Under a robot's turning turret, a cable conduit rolls round a pedestal. Something fixed to the turret has to lead the conduit's upper end round with it, 168° each way at up to 197°/s.

Measure radius from the turning axis and depth from the turret's underside. The conduit is 26 mm across. Its centre must run at radius 114.7 and depth 43. It is held by a loop clamp whose flat foot lies 15.3 mm outward of that centre; the clamp's M5 hole is 21 mm below it.

The turret has two M5 threads, 9.5 deep, at 144 mm from the axis along the middle line and 13 mm to either side of it. Inward of radius 119 the hub and its screws are in the way, down to depth 25. Outside, a 26 mm cable bundle passes at radius 151, between depths 8 and 48, so the space from radius 138 outward is free only close to the underside and below the bundle.

Allow 50 N along the circle. Inside the base it is dry. Yearly need: 400.

The clamp's foot wants an upright face at radius 114.7 + 15.3 = 130, and the threads lie further out, at 144. So the part is a plain angle: an upright at radius 130, and a foot turned outward under the turret, away from the hub.

The upright is 2 mm thick and reaches radius 133.5 at its outer corners, 4 mm short of the passing bundle. It hangs 74 mm down, 10 mm past the clamp's hole at depth 64. The foot is 24 mm long and only 2 mm deep, so the bundle passes below it. The clamp's nut and the end of its M5 x 12 screw stand out to radius 140, but at depth 59 and more, 11 mm below the bundle.

The conduit pulls along the circle, which is in the plane of the upright, so its 40 mm width takes the load. On screws 26 mm apart, 50 N at depth 43 gives a pull of 50 x 43 / 26 = 83 N, which is little for M5.

One bend in 2 mm DC01 sheet does it: laser cut, folded on a 2 mm inner radius, with 5.5 mm holes, and zinc plated.

The model, in build123d:

```python
"""Loop bracket. Hangs under the turret, and drives the conduit round the pedestal.

The z axis is the turning axis and points up; the turret's underside lies at z = 268, so depth is 268 - z.
"""

from build123d import *

ORIGIN = ((0, 0),)
CLEAR = {3: 3.4, 4: 4.5, 5: 5.5, 6: 6.6, 8: 9, 10: 11}
SHEET = 2
BRACKET_R, BRACKET_W, BRACKET_FOOT, BRACKET_BOLT_Z, BRACKET_END = 130, 40, 24, 204, 10
BRACKET_SCREWS = [(BRACKET_R + 14, y) for y in (-13, 13)]
DISC_Z = (268, 283)
ADD, CUT = Mode.ADD, Mode.SUBTRACT


def square_to(axis, height=0):
    """The sketch plane square to an axis: its coordinates are (y, z) for "x", (x, z) for "y" and (x, y) for "z"."""
    return {"x": Plane.YZ.offset(height), "y": Plane.XZ.offset(-height), "z": Plane.XY.offset(height)}[axis]


def point(axis, height, spot=(0, 0)):
    return square_to(axis, height).from_local_coords(spot)


def slab(axis, sketch, start, end, mode=ADD, taper=0):
    """Extrudes a sketch along an axis; with taper it narrows toward the end."""
    way = point(axis, end) - point(axis, start)
    for face in sketch.faces():
        face = square_to(axis, start) * face
        face = face if face.normal_at().dot(way) > 0 else -face
        extrude(face, amount=way.length, taper=taper, mode=mode)


def rod(axis, d, start, end, at=ORIGIN, mode=ADD):
    """Cylinders along an axis."""
    way = point(axis, end) - point(axis, start)
    with Locations(*[Plane(point(axis, start, spot), z_dir=way) for spot in at]):
        Cylinder(d / 2, way.length, align=(Align.CENTER, Align.CENTER, Align.MIN), mode=mode)


def bore(axis, d, start, end, at=ORIGIN):
    rod(axis, d, start, end, at, CUT)


def outline(corners):
    """A polygon; a third number rounds that corner."""
    with BuildSketch() as sketch:
        area = sum(a[0] * b[1] - a[1] * b[0] for a, b in zip(corners, [*corners[1:], corners[0]]))
        Polygon(*[c[:2] for c in (corners if area > 0 else corners[::-1])], align=None)
        for x, y, r in (c for c in corners if len(c) == 3):
            fillet(sketch.vertices().sort_by_distance((x, y, 0))[0], r)
    return sketch.sketch


r, top, end = BRACKET_R, DISC_Z[0], BRACKET_BOLT_Z - BRACKET_END
with BuildPart() as bracket:
    slab("y", outline([(r, top, 2 * SHEET), (r + BRACKET_FOOT, top), (r + BRACKET_FOOT, top - SHEET), (r + SHEET, top - SHEET, SHEET), (r + SHEET, end), (r, end)]), -BRACKET_W / 2, BRACKET_W / 2)
    bore("z", CLEAR[5], top - SHEET, top, BRACKET_SCREWS)
    bore("x", CLEAR[5], r, r + SHEET, [(0, BRACKET_BOLT_Z)])

result = bracket.part
```
